Here is the hand crank for a rivet-head spinner. It turns a horizontal sleeve whose axis is 155 mm above the bench.

The sleeve's end has an M10 thread, 15 mm deep. A 6 mm thick lock nut has to jam against that end, so that winding backward doesn't loosen the crank. The hand applies up to 50 N on a turning plastic grip, 27.5 mm in outside diameter, with a 10.2 mm bore. The grip and its two retaining rings need 62 mm of straight round rod, 10 mm in diameter. The grip's outer end stands 9 mm past the rod's end. Spinning should go easily, so use as much throw as the bench allows, with at least 40 mm left under the grip. Damp workshop, 3,000 a year.

The bench sets the throw: 155 - 40 - 13.75 leaves 101 mm, and I take 97, which keeps 44 mm under the grip. At 50 N that gives 4.85 Nm.

One 10 mm rod, threaded at one end and bent twice, does the whole job without a weld. The thread is 20 mm long: 12 mm in the sleeve, 6 mm for the nut and a little over. The first leg is 49 mm to the corner, so 14 mm of plain rod separates thread and bend. Both bends have a 15 mm radius on the middle line. The last leg is 78 mm, of which 63 are straight for the grip.

The thread's root by the nut is weakest. With the hand at the grip's outer end, bending gives about 111 MPa and twist 45, together some 136 MPa. S355 carries that easily and still bends cold. Zinc plating protects it.

The model, in CadQuery:

```python
"""Crank."""

import cadquery as cq

BREAK = 0.5
CRANK_D, CRANK_R, CRANK_NECK, THROW, CRANK_PIN = 10, 15, 49, 97, 78

path = (
    cq.Workplane("XZ")
    .moveTo(0, 0)
    .lineTo(0, CRANK_NECK - CRANK_R)
    .tangentArcPoint((CRANK_R, CRANK_NECK), relative=False)
    .lineTo(THROW - CRANK_R, CRANK_NECK)
    .tangentArcPoint((THROW, CRANK_NECK + CRANK_R), relative=False)
    .lineTo(THROW, CRANK_NECK + CRANK_PIN)
    .wire()
)

crank = (
    cq.Workplane("XY")
    .circle(CRANK_D / 2)  # M10 at this end
    .sweep(path)
    .faces("<Z or >Z")
    .edges()
    .chamfer(BREAK)
)

result = crank
```
